Design the driving pinion of a 3:1 spur stage in a robot's forearm. It passes a servo motor's torque to the wheel that turns the wrist.

Datum: front face of the rear bearing; distances run along the shaft.
- Bearings: 20 × 37 × 9 mm; the rear one ends at 0, the front one begins at +55.
- Wheel: module 2, 20°, 63 teeth, 20 mm wide, from +30 to +50, centre distance 84 mm.
- A second, unrelated wheel runs from +5 to +25; there the shaft must stay within 19 mm of its own axis.
- The pocket round the pinion is 50 mm across.
- Oil seal: 19 mm bore, from −19 to −12.
- Keyed coupling: 19 mm bore, from −52 to −26.
- Torque 9 N·m, 22 at peak, reversing, up to about 4,600 rpm, in oil.
- 25 a year.

A 3:1 ratio on a 63-tooth wheel gives 21 teeth, with tips at 46 mm, which fit the 50 mm pocket. Cutting them on the shaft itself saves a key and a fit.

At peak the teeth carry 22 / 0.021 = 1,050 N. Bending is about 1,050 / (20 × 2 × 0.33) = 80 MPa, so strength is easy. Wear over fast reversing cycles decides the material: 16MnCr5, hobbed and case-hardened.

The toothed part is 22 mm wide, 1 mm over the wheel on each side, so small axial errors don't narrow the contact. Behind it the shaft drops to 24 mm. That passes the second wheel with 7 mm to spare and makes the shoulder for the rear bearing. A 4 mm collar does the same in front.

Bearing seats and the 19 mm end are ground. A grinding wheel can't reach into a sharp inner corner, and what it left there would hold the bearing off its shoulder. So each seat has an undercut at its shoulder, 2 mm wide and 0.2 mm deep with a 0.4 mm corner radius. The radius climbs only 0.2 mm up the shoulder, inside the bearing's own 0.3 mm corner. The 19 mm end needs no undercut, as nothing runs on its last 3 mm before the seat. The rear seat begins with a 0.2 mm chamfer, since a sharp edge would scrape the bearing's bore as it is pressed on.

The keyway, 20 mm long, stops short of the seal's track. The seal's lip must still pass over it at assembly, and over an end chamfer of only 0.5 mm, and either could cut or fold it. So the shaft goes in with a thin, smooth fitting sleeve over both, tapered at its nose, which is drawn off from the coupling end before the key and the coupling go on.

The part in build123d (millimetres):

```python
"""A4 pinion shaft, along z from its coupling end. The brief's datum, the front face of the rear bearing, is at z = 52.
CASE_X, WHEEL_4_X, PINION_X and PINION_END count from elsewhere: there the datum is -390."""

import math
from dataclasses import dataclass
from build123d import *

X, Y, Z = Vector(1, 0, 0), Vector(0, 1, 0), Vector(0, 0, 1)
CUT = Mode.SUBTRACT
DRILL_POINT = 0.3
LEAD_SLOPE = math.tan(math.radians(30))


def facing(way, x=0, y=0, z=0, across=None):
    """The plane through a point that looks along way."""
    return Plane((x, y, z), x_dir=across or (Y if abs(way.X) > 0.9 else X), z_dir=way)


def polar(r, angle, x=0, y=0):
    return x + r * math.cos(math.radians(angle)), y + r * math.sin(math.radians(angle))


def square(x0, x1, y0, y1):
    return [(x0, y0), (x1, y0), (x1, y1), (x0, y1)]


@dataclass
class Turned:
    """A turned piece from z = 0 up. Steps are (d, length) or (d, d at the far end, length); grooves, and recesses in the bore (z, width, root d); threads (d, z0, z1); keys (d, z, length)."""
    outer: list
    inner: list = ()
    grooves: list = ()
    threads: list = ()
    keys: list = ()
    edge: float = 0.5
    recesses: list = ()

    @property
    def length(self):
        return sum(step[-1] for step in self.outer)

    def span(self, k):
        start = sum(step[-1] for step in self.outer[:k])
        return start, start + self.outer[k][-1]

    def side(self, steps, out):
        """The (r, z) line of the outside (out 1) or of the bore (-1). Standing edges of cylinders are chamfered where the step is higher than edge + 0.3; lower ones stay sharp."""
        points, z = [], 0
        for k, step in enumerate(steps):
            r0, r1, top = step[0] / 2, step[-2] / 2, z + step[-1]
            drops = (out * (r0 - steps[k - 1][-2] / 2) if k else 99, out * (r1 - steps[k + 1][0] / 2) if k + 1 < len(steps) else 99)
            a, b = (self.edge if drop > self.edge + 0.3 and r0 == r1 else 0 for drop in drops)
            points += [(r0 - out * a, z), (r0, z + a), (r1, top - b), (r1 - out * b, top)]
            z = top
        return list(dict.fromkeys(points))

    @property
    def profile(self):
        bore, depth = self.side(self.inner, -1), sum(step[-1] for step in self.inner)
        if depth < self.length:
            bore = [*bore[:-2], *[(r, depth) for r, _ in bore[-2:-1]], (0, depth), (0, self.length)]
        return self.side(self.outer, 1) + bore[::-1]


MIDDLE = [(0, 0)]
SNUG = 0.012
KEYS = {14: (5, 5, 3), 19: (6, 6, 3.5), 20: (6, 6, 3.5), 28: (5, 5, 3), 32: (10, 8, 5), 40: (12, 8, 5), 50: (14, 9, 5.5)}  # DIN 6885, by shaft diameter: width, height, depth in the shaft; this part uses 19, and the key for 28 is smaller than the standard's
CASE_X = -390
SPUR_MODULE = 2
PINION_TEETH = 21
WHEEL_T = 20
BACKLASH = 0.15
WHEEL_4_X = -360
PINION_X = -442
PINION_END = -335
SEAT_D, SEAT_EDGE = 20 + SNUG, 0.2  # the bearing seats, and the chamfer over which the rear bearing is pressed on
UNDERCUT_W, UNDERCUT_D, UNDERCUT_R = 2, SEAT_D - 0.4, 0.4  # in each seat at its shoulder, where the grinding wheel runs out


def pinion_blank(wheel_x):
    rear = wheel_x - 1 - CASE_X
    undercut = (UNDERCUT_D, UNDERCUT_W)
    return Turned([(19 + SNUG, 43), (SEAT_D - 2 * SEAT_EDGE, SEAT_D, SEAT_EDGE), (SEAT_D, 9 - SEAT_EDGE - UNDERCUT_W), undercut, (24, rear), (SPUR_MODULE * (PINION_TEETH + 2), WHEEL_T + 2),
                   (24, PINION_END - wheel_x - WHEEL_T - 1), undercut, (SEAT_D, 9 - UNDERCUT_W)], keys=[(19, 14, 20)])  # a fitting sleeve covers end and keyway while the seal's lip passes


def spin(profile, face=Plane.XY, mode=Mode.ADD):
    """Revolves a profile of (r, z) about the face's normal."""
    with BuildSketch(Plane(face.origin, x_dir=face.x_dir, z_dir=-face.y_dir)) as half:
        Polygon(*profile, align=None)
    revolve(half.sketch, Axis(face.origin, face.z_dir), mode=mode)


def disc(d, z0, z1, face=Plane.XY, spots=MIDDLE, mode=Mode.ADD):
    with Locations(*[face.location * Pos(u, v, (z0 + z1) / 2) for u, v in spots]):
        Cylinder(d / 2, abs(z1 - z0), mode=mode)


def prism(sketch, z0, z1, face=Plane.XY, mode=Mode.ADD):
    extrude(face.offset(z0) * sketch, z1 - z0, dir=face.z_dir, mode=mode)


def hole_profile(h):
    r = h.d / 2
    if h.kind in ("through", "dowel", "nut", "flat", "pocket", "bore"):
        return [(0, 0), *dict.fromkeys([(r + h.lead * LEAD_SLOPE, 0), (r, -h.lead)]), (r, -h.depth), (0, -h.depth)]
    d, end = {"tap": (h.core, h.depth + 2 * h.pitch), "ream": (h.d - 0.4, h.depth + 1), "blind": (h.d, h.depth), "pin": (h.d, h.depth)}[h.kind]
    return [(0, 0), (r, 0), *dict.fromkeys([(r, -h.depth), (d / 2, -h.depth), (d / 2, -end)]), (0, -end - DRILL_POINT * d)]


def drill(*patterns):
    tools = []
    for holes in patterns:
        bit = Solid.revolve(Face(Wire.make_polygon([(r, 0, z) for r, z in hole_profile(holes)])), 360, Axis.Z)
        tools += [bit.moved(place) for place in holes.places()]
    add(tools, mode=CUT)


def key(d, z, length, mode=Mode.ADD):
    """The key in a shaft of d, toward +x; cut, it is its seat."""
    w, h, deep = KEYS[d]
    with BuildSketch() as slot:
        SlotOverall(length, w)
    prism(slot.sketch, d / 2 - deep, d / 2 - deep + h, facing(X, z=z, across=Z), mode)


def flank(module, teeth, backlash, radii):
    """Half the angle of an involute tooth at each radius, in degrees."""
    pitch = module * teeth / 2
    base = pitch * math.cos(math.radians(20))
    involute = lambda r: math.tan(math.acos(min(base / r, 1))) - math.acos(min(base / r, 1))
    return [math.degrees((math.pi * module / 2 - backlash) / (2 * pitch) + involute(pitch) - involute(r)) for r in radii]


def spur(module, teeth, over):
    """The outline of a spur gear, a tooth on +x, drawn on past the tips by over."""
    root, tip = module * (teeth / 2 - 1.25), module * (teeth / 2 + 1) + over
    radii = [root + (tip - root) * k / 5 for k in range(6)]
    half = flank(module, teeth, BACKLASH, radii)
    step, edges = 360 / teeth, []
    with BuildSketch() as gear:
        for k in range(teeth):
            a = k * step
            with BuildLine(mode=Mode.PRIVATE) as tooth:
                Spline([polar(r, a - h) for r, h in zip(radii, half)])
                ThreePointArc(polar(tip, a - half[-1]), polar(tip, a), polar(tip, a + half[-1]))
                Spline([polar(r, a + h) for r, h in zip(radii, half)][::-1])
                ThreePointArc(polar(root, a + half[0]), polar(root, a + step / 2), polar(root, a + step - half[0]))
            edges += tooth.edges()
        make_face(edges)
    return gear.sketch


def make_turned(shape, *holes):
    with BuildPart() as piece:
        spin(shape.profile)
        for z, width, root in shape.grooves:
            spin(square(root / 2, root / 2 + 10, z, z + width), mode=CUT)
        for z, width, root in shape.recesses:
            disc(root, z, z + width, mode=CUT)
        for seat in shape.keys:
            key(*seat, CUT)
        for pattern in holes:
            drill(pattern)
    return piece.part


def teeth_on(module, teeth, z0, z1):
    with BuildSketch() as gaps:
        Circle(module * (teeth / 2 + 2))
        add(spur(module, teeth, 0.2), mode=CUT)
    prism(gaps.sketch, z0, z1, mode=CUT)


wheel_x = WHEEL_4_X

with BuildPart() as piece:
    add(make_turned(pinion_blank(wheel_x)))
    shoulders = [Vector(UNDERCUT_D / 2, 0, x - PINION_X) for x in (CASE_X, PINION_END)]
    fillet([piece.edges().filter_by(GeomType.CIRCLE).sort_by_distance(corner)[0] for corner in shoulders], UNDERCUT_R)
    teeth_on(SPUR_MODULE, PINION_TEETH, wheel_x - 1 - PINION_X, wheel_x + WHEEL_T + 1 - PINION_X)

result = piece.part
```
